- Stands a circuit board off a drone's metal deck.
- The deck is 1.52 mm thick and the board 1.6 mm. Both have M3 clearance holes on the pillar's axis.
- An M3 × 6 button screw comes up through the deck and another comes down through the board.
- Wire ends and solder joints under the board need at least 8 mm clear above the deck.
- Load: a light board, in landings of 5 g.
- Sixteen a year.

Two screws meet inside this pillar, and they set its length. The lower one enters 6 − 1.52 = 4.5 mm and the upper one 6 − 1.6 = 4.4 mm, 8.9 mm together. At 10 mm long the pillar keeps their tips 1.1 mm apart and gives the solder joints more than their 8 mm. At 8 mm the screws would meet before they clamped.

It is turned from 6061-T6 and tapped M3 right through, which avoids two blind holes in so short a piece. The 6.35 mm diameter leaves about 1.7 mm of metal round the thread. Both ends are faced square so that the board isn't bent when it is screwed down, and 0.3 mm chamfers take off the burrs.

CAD program (CadQuery, mm):

```python
"""Board pillar."""

import cadquery as cq

spacer_d = 6.35
standoff = 10

result = (
    cq.Workplane("XY")
    .circle(spacer_d / 2)
    .extrude(standoff)
    .edges("%CIRCLE")
    .chamfer(0.3)
    .faces(">Z")
    .workplane()
    .hole(3)
)
```
